A training drone lands on two skids, each a 20 mm carbon tube. Between the two leg joints of a skid there is a bare stretch of 106 mm, and this piece is the cushion for it. The joints are 25 mm across where they wrap the tube, and they must not touch flat ground.

In a hard, level landing one skid takes 612 N over 516 mm of cushioning, so this stretch carries about 126 N. It goes on from the tube's end before the joints are fitted, and should stay put without glue. Grass, concrete and dust; 400 a year.

A plain foam tube cut to length is enough, since the skid gives it shape and support. It is 106 mm long and fills the gap between the joints, so they keep it from wandering.

The bore is 19 mm on a 20 mm skid: the foam stretches by 1 mm and grips without glue, yet still slides on from the end. Outside it measures 40 mm. That puts the skid's axis 20 mm above the ground and leaves 7.5 mm under the joints before the foam is pressed down. Whether a hard landing uses up that 7.5 mm depends on the foam's stiffness, and is to be tested.

The part in FreeCAD (millimetres):

```python
"""Middle foam."""

import FreeCAD as App
import Part
from FreeCAD import Vector

STRUT_Y = 72
FOAM_D = 40
FOAM_BORE = 19
SKID_TEE_HALF = 19


def tube(d, wall, start, end):
    base = Vector(start, 0, 0)
    axis = Vector(1, 0, 0)
    outer = Part.makeCylinder(d / 2, end - start, base, axis)
    inner = Part.makeCylinder(d / 2 - wall, end - start, base, axis)
    return outer.cut(inner)


FOAM_MIDDLE = 2 * (STRUT_Y - SKID_TEE_HALF)


def make_foam(length):
    return tube(FOAM_D, (FOAM_D - FOAM_BORE) / 2, -length / 2, length / 2)


result = make_foam(FOAM_MIDDLE)
Part.show(result)
```
